The case encloses a valve's coil and iron as one removable block. Heights are from its underside, distances from the coil's axis.

- Inside: a yoke 32 mm wide and 46 deep, from 1.5 to 47, a flux plate with an 18 mm hole between its legs, from 43 to 47, and a bobbin with 36 mm cheeks, from 5.5 to 43. Cover all three on the outside by at least 1 mm.
- A 23.9 mm collar enters from below; a 17.9 mm neck leaves at the top.
- A clip lies on top at 49. Under it goes a rating plate, 28.6 x 43.6 x 0.5 mm.
- A wave washer, 24.7 to 29.6 mm across, presses up on the underside with 45 N.
- Two terminals, 5 mm apart at height 40, end 28 mm to the rear. Leads are soldered there afterwards and sealed in resin. A round-ended rubber plug, 11.1 x 6.6 and 2 long, closes the outlet and needs 0.6 mm of grip.
- Coil up to about 106 °C, room 5 to 60 °C.
- Width at most 55 mm; 3,000 a year.

The case must flow round a finished winding and stay hard at 106 °C. I transfer-mould it in epoxy, a thermoset, over the coil. A stepped pin from below fills the bore up to the top of the flux plate and keeps resin out of it. A stub on the mould's upper half forms the last 1.5 mm, which at 18.4 mm is wider than the plate's hole.

The block is 36 x 50 mm at the parting line, at height 41.5, and tapers by 1° both ways from there. Resin over the yoke's sides is 2 mm at that line and still about 1.3 at the bottom.

The bobbin's cheeks are as wide as the block. Rather than widen all of it, I add a pad 18.5 mm wide on each side, standing 1.9 mm proud, where the cheeks would break through.

At the rear a 14 x 10 mm boss reaches out to 32. Its round-ended pocket, 10.5 x 6 mm, grips the plug and leaves the terminals' tips 4 mm below the mouth, open for soldering and pouring.

The top has a recess 0.5 mm deep for the plate, with 0.2 mm of play on each side, so that the clip lies flat. The film gate is at the front on the parting line, where its stub stands 0.2 mm proud.

CAD program (build123d, mm):

```python
"""Coil case. Its underside lies at z = 88.5, the coil's axis is Z and the rear is +Y."""

from math import radians, tan
from build123d import *

EDGE = 0.3  # broken edges
COLLAR_D = 24
SLIP = 0.1  # play of the coil on core and collar
CORE_D = 18
CASE_W, CASE_DEPTH, CASE_R, DRAFT = 36, 50, 1, 1  # at the parting line
CASE_Z, PARTING_Z, CASE_TOP_Z = 88.5, 130, 137.5
PAD_W, PAD_H, PAD_Z, PAD_TOP_Z, PAD_BEVEL = 18.5, 1.9, 92.5, 134.5, 1.3
GATE_W, GATE_H, GATE_PROUD = 31, 1.4, 0.2  # stub of the film gate
SEAM_H, SEAM_PROUD = 0.3, 0.1  # the mould's parting line
PLATE_W, PLATE_DEPTH, PLATE_T, PLATE_PLAY = 28.6, 43.6, 0.5, 0.4
SKIN = 1.5  # resin under and over the iron
YOKE_T, YOKE_W, YOKE_INSIDE, YOKE_BEND_R = 4, 32, 38, 2.5
NOTCH_W, NOTCH_PLAY, NOTCH_Z = 10, 0.4, 125  # the rear notch passes tongue and terminals
BOBBIN_BORE, BOBBIN_D, CHEEK_D, CHEEK_T, CHEEK_TAPER, CHEEK_R = 21.8, 24, 36, 1.7, 0.2, 0.5
FOOT_D, FOOT_DEPTH, FOOT_H = 26.2, 7.7, 8.8  # the bobbin steps out over the collar, by two layers of wire
TONGUE_W, TONGUE_T, TONGUE_ROOT_Y, TONGUE_Y = NOTCH_W - NOTCH_PLAY, 3, 17, 23  # it keys the bobbin to the yoke
WIRE_SLOT_W, WIRE_SLOT_H = 1.2, 1  # the wire's start leaves through the upper cheek, clear of the layers
WINDING_D = 35.5
WIRE_D = 0.53
WIRE_FLAT = 0.03  # its ends are pressed onto the terminals, and soldered
TERMINAL_T, TERMINAL_W, TERMINAL_PITCH, TERMINAL_Y, TERMINAL_END_Y = 0.6, 3, 5, 19.5, 28
TANG_Y, TANG_W, TANG_H = 21, 2, 2.2
BARB, BARB_Z = 0.25, 0.9  # barbs that bite into the bobbin
BOSS_W, BOSS_H, BOSS_Y = 14, 10, 32  # lead outlet
POCKET_W, POCKET_H, POCKET_Y = 10.5, 6, 24.5
FORK_W, FORK_L = 1.1, 3  # each terminal ends in a fork, which holds the lead's stripped end for soldering
PLATE_Z = CASE_TOP_Z - PLATE_T
YOKE_Z, YOKE_TOP_Z = CASE_Z + SKIN, PLATE_Z - SKIN
BOBBIN_Z, FLUX_Z = YOKE_Z + YOKE_T, YOKE_TOP_Z - YOKE_T
BOBBIN_L = FLUX_Z - BOBBIN_Z
TONGUE_Z = FLUX_Z - CHEEK_T + CHEEK_TAPER  # its underside
LEAD_Z = TONGUE_Z - TERMINAL_W / 2
FORK_Y = TERMINAL_END_Y - FORK_L
MOULD_TAPER = 2 * tan(radians(DRAFT))  # of a moulded round's diameter
STANDING = (Align.CENTER, Align.CENTER, Align.MIN)


def section(points):
    """Half section of a round piece, from (diameter, height) points; a third number rounds that corner."""
    with BuildSketch(Plane.XZ) as sketch:
        Polygon(*[(d / 2, z) for d, z, *_ in points], align=None)
        for d, z, radius in [point for point in points if len(point) == 3]:
            fillet(sketch.vertices().sort_by_distance((d / 2, z))[0], radius)
    return sketch.sketch.face()


def barrel():
    """The face that the wire is wound on, from the lower cheek to the upper."""
    return [(d, z, CHEEK_R) for d, z in ((FOOT_D, CHEEK_T), (FOOT_D, FOOT_H), (BOBBIN_D, FOOT_H), (BOBBIN_D, BOBBIN_L - CHEEK_T))]


def bobbin_bore():
    """From the top down: it widens all the way, so that one pin fills it when the case is moulded."""
    return [(BOBBIN_BORE, BOBBIN_L), (BOBBIN_BORE + MOULD_TAPER / 2 * (BOBBIN_L - FOOT_DEPTH), FOOT_DEPTH), (COLLAR_D - MOULD_TAPER / 2 * FOOT_DEPTH, FOOT_DEPTH), (COLLAR_D, 0)]


def make_bobbin():
    tongue = TONGUE_Z - BOBBIN_Z
    with BuildPart() as bobbin:
        revolve(section([(CHEEK_D, 0), (CHEEK_D, CHEEK_T - CHEEK_TAPER), *barrel(), (CHEEK_D, tongue), (CHEEK_D, BOBBIN_L), *bobbin_bore()]), Axis.Z)
        with BuildSketch(Plane.YZ):  # the lower cheek clears the yoke's bends
            RectangleRounded(YOKE_INSIDE, 2 * BOBBIN_L, YOKE_BEND_R + CHEEK_R, align=(Align.CENTER, Align.MIN))
        extrude(amount=CHEEK_D, both=True, mode=Mode.INTERSECT)
        # Tongue with a slot for each terminal, and the slot for the wire's start
        with Locations((0, TONGUE_ROOT_Y, tongue)):
            Box(TONGUE_W, TONGUE_Y - TONGUE_ROOT_Y, TONGUE_T, align=(Align.CENTER, Align.MIN, Align.MIN))
        with Locations((0, TANG_Y, tongue)), GridLocations(TERMINAL_PITCH, 0, 2, 1):
            Box(TERMINAL_T, TANG_W, TONGUE_T, align=STANDING, mode=Mode.SUBTRACT)
        with BuildSketch(Plane.XZ.shift_origin((0, 0, BOBBIN_L - CHEEK_T)).offset(-TONGUE_Y)):
            Rectangle(WIRE_SLOT_W, 2 * WIRE_SLOT_H)
        extrude(amount=TONGUE_Y - BOBBIN_D / 2 - CHEEK_R, taper=DRAFT / 2, mode=Mode.SUBTRACT)
    return bobbin.part


def wire_ends():
    """The start, which comes along its slot, and the finish; each lies against the inner face of its terminal."""
    x, z, slot_z = (TERMINAL_PITCH - TERMINAL_T - WIRE_D) / 2 + WIRE_FLAT, LEAD_Z - BOBBIN_Z, BOBBIN_L - CHEEK_T + WIRE_SLOT_H - 0.7 * WIRE_D
    root_y, rim_y = FOOT_D / 2, CHEEK_D / 2 + WIRE_D
    with BuildLine() as start:
        FilletPolyline((0, root_y, z), (0, root_y, slot_z), (0, rim_y, slot_z), (0, rim_y, z), (x, rim_y, z), (x, TONGUE_Y, z), radius=WIRE_D)
    with BuildPart() as ends:
        with BuildSketch(start.wire() ^ 0):
            Circle(WIRE_D / 2)
        sweep(path=start.wire())
        with Locations(Plane.ZX.shift_origin((-x, 0, z)).offset(TONGUE_ROOT_Y)):
            Cylinder(WIRE_D / 2, TONGUE_Y - TONGUE_ROOT_Y, align=STANDING)
    return ends.part


def terminal_outline():
    """Bar from the wire's end to a fork for the lead, with a barbed tang for the bobbin; x runs to the rear from the coil's axis."""
    h, half = TERMINAL_W / 2, TANG_W / 2
    prong = [(FORK_Y, FORK_W / 2), (TERMINAL_END_Y - EDGE, FORK_W / 2), (TERMINAL_END_Y, FORK_W / 2 + EDGE), (TERMINAL_END_Y, h)]
    flank = [(half, h), (half, h + BARB_Z), (half + BARB, h + BARB_Z), (half - BARB, h + TANG_H)]
    tang = [(TANG_Y + x, z) for x, z in flank] + [(TANG_Y - x, z) for x, z in reversed(flank)]
    return [(TERMINAL_Y, -h), *[(x, -z) for x, z in reversed(prong)], *prong, *tang, (TERMINAL_Y, h)]


def make_terminal():
    with BuildPart() as terminal:
        with BuildSketch():
            Polygon(*terminal_outline(), align=None)
        extrude(amount=TERMINAL_T)
    return terminal.part


def make_yoke():
    height, leg_y = YOKE_TOP_Z - YOKE_Z, YOKE_INSIDE / 2 + YOKE_T / 2
    with BuildPart() as yoke:
        with BuildSketch(Plane.YZ):
            with Locations((0, height)):
                RectangleRounded(YOKE_INSIDE + 2 * YOKE_T, 2 * height, YOKE_BEND_R + YOKE_T)
                RectangleRounded(YOKE_INSIDE, 2 * (height - YOKE_T), YOKE_BEND_R, mode=Mode.SUBTRACT)
                Rectangle(2 * YOKE_INSIDE, height, align=(Align.CENTER, Align.MIN), mode=Mode.SUBTRACT)
        extrude(amount=YOKE_W / 2, both=True)
        with Locations((0, -leg_y, FLUX_Z - YOKE_Z), (0, leg_y, NOTCH_Z - YOKE_Z)):
            Box(NOTCH_W, 2 * YOKE_T, height, align=STANDING, mode=Mode.SUBTRACT)
        Hole(COLLAR_D / 2)
    return yoke.part


def make_flux_plate():
    with BuildPart() as plate:
        with BuildSketch():
            Rectangle(YOKE_W, YOKE_INSIDE)
            Rectangle(NOTCH_W - NOTCH_PLAY, YOKE_INSIDE / 2 + YOKE_T, align=(Align.CENTER, Align.MAX))
            with Locations((0, TONGUE_ROOT_Y - NOTCH_PLAY / 2)):
                Rectangle(NOTCH_W, YOKE_T, align=(Align.CENTER, Align.MIN), mode=Mode.SUBTRACT)
            Circle(CORE_D / 2, mode=Mode.SUBTRACT)
        extrude(amount=YOKE_T)
    return plate.part


def coil_bore():
    """The way for collar, tube and core through case, yoke, bobbin and flux plate."""
    with BuildPart() as bore:
        revolve(section([(0, PLATE_Z), (CORE_D + PLATE_PLAY, PLATE_Z), (CORE_D + PLATE_PLAY, YOKE_TOP_Z), (CORE_D, YOKE_TOP_Z), (CORE_D, FLUX_Z),
                         *[(d, BOBBIN_Z + z) for d, z in bobbin_bore()], (COLLAR_D, YOKE_Z), (COLLAR_D + PLATE_PLAY, YOKE_Z),
                         (COLLAR_D + PLATE_PLAY, CASE_Z), (0, CASE_Z)]), Axis.Z)
    return bore.part


def coil_insert():
    """The room of yoke, flux plate, wound bobbin and terminals, which the case is moulded over."""
    with BuildPart() as insert:
        with Locations((0, 0, YOKE_Z)):
            add(make_yoke())
        with Locations((0, 0, FLUX_Z)):
            add(make_flux_plate())
            Box(NOTCH_W, YOKE_INSIDE / 2 + YOKE_T, YOKE_T, align=(Align.CENTER, Align.MAX, Align.MIN))
        with Locations((0, 0, BOBBIN_Z)):
            add([make_bobbin(), wire_ends()])
            Cylinder(WINDING_D / 2, BOBBIN_L, align=STANDING)
        with Locations((0, TONGUE_Y / 2, TONGUE_Z)):
            Box(NOTCH_W, TONGUE_Y, TONGUE_T + SLIP, align=STANDING)
        with Locations(*TERMINAL_PLACES):
            add(make_terminal())
        add(coil_bore(), mode=Mode.SUBTRACT)
    return insert.part


def drafted(width, depth, corner, low, high, y=0):
    """A block that is widest at the case's parting line."""
    with BuildPart() as block:
        with BuildSketch(Plane.XY.offset(PARTING_Z)) as outline:
            with Locations((0, y)):
                RectangleRounded(width, depth, corner) if corner else Rectangle(width, depth)
        extrude(outline.sketch, amount=high - PARTING_Z, taper=DRAFT)
        extrude(outline.sketch, amount=PARTING_Z - low, dir=(0, 0, -1), taper=DRAFT)
    return block.part


def case_outside():
    with BuildPart() as pads:  # they cover the winding where it bulges
        add(drafted(CASE_W + 2 * PAD_H, PAD_W, 0, PAD_Z, PAD_TOP_Z))
        ends = pads.edges().filter_by(Axis.Y).group_by(Axis.Z)
        chamfer(ends[0] + ends[-1], PAD_BEVEL)
    with BuildPart() as case:
        add(drafted(CASE_W, CASE_DEPTH, CASE_R + 0.5, CASE_Z, CASE_TOP_Z))
        rims = case.edges().group_by(Axis.Z)
        fillet(rims[0] + rims[-1], CASE_R / 2)
        add(pads.part)
        add(drafted(BOSS_W, BOSS_Y, CASE_R, LEAD_Z - BOSS_H / 2, LEAD_Z + BOSS_H / 2, BOSS_Y / 2))
        with BuildSketch(Plane.XZ.offset(CASE_DEPTH / 2 + GATE_PROUD)) as gate:
            with Locations((0, PARTING_Z - GATE_H / 2)):
                Rectangle(GATE_W, GATE_H)
            fillet(gate.vertices().group_by(Axis.Y)[0], GATE_H / 2)
        extrude(amount=-1)
        with BuildSketch(Plane.XY.offset(PARTING_Z)):
            RectangleRounded(CASE_W, CASE_DEPTH, CASE_R + 0.5)
            Rectangle(CASE_W + 2 * PAD_H, PAD_W)
            offset(amount=SEAM_PROUD)
        extrude(amount=-SEAM_H)
        with Locations((0, 0, PLATE_Z)):
            Box(PLATE_W + PLATE_PLAY, PLATE_DEPTH + PLATE_PLAY, PLATE_T, align=STANDING, mode=Mode.SUBTRACT)
    return case.part


def lead_pocket():
    with BuildPart() as pocket:
        with BuildSketch(Plane.XZ.offset(-BOSS_Y)):
            with Locations((0, LEAD_Z)):
                SlotOverall(POCKET_W, POCKET_H)
        extrude(amount=BOSS_Y - POCKET_Y, taper=DRAFT / 2)
    return pocket.part


TERMINAL_PLACES = [Plane.YZ.shift_origin((0, 0, LEAD_Z)).offset(side * TERMINAL_PITCH / 2 - TERMINAL_T / 2).location for side in (1, -1)]

with BuildPart() as case:
    add(case_outside())
    add([coil_insert(), coil_bore(), lead_pocket()], mode=Mode.SUBTRACT)

result = case.part
```
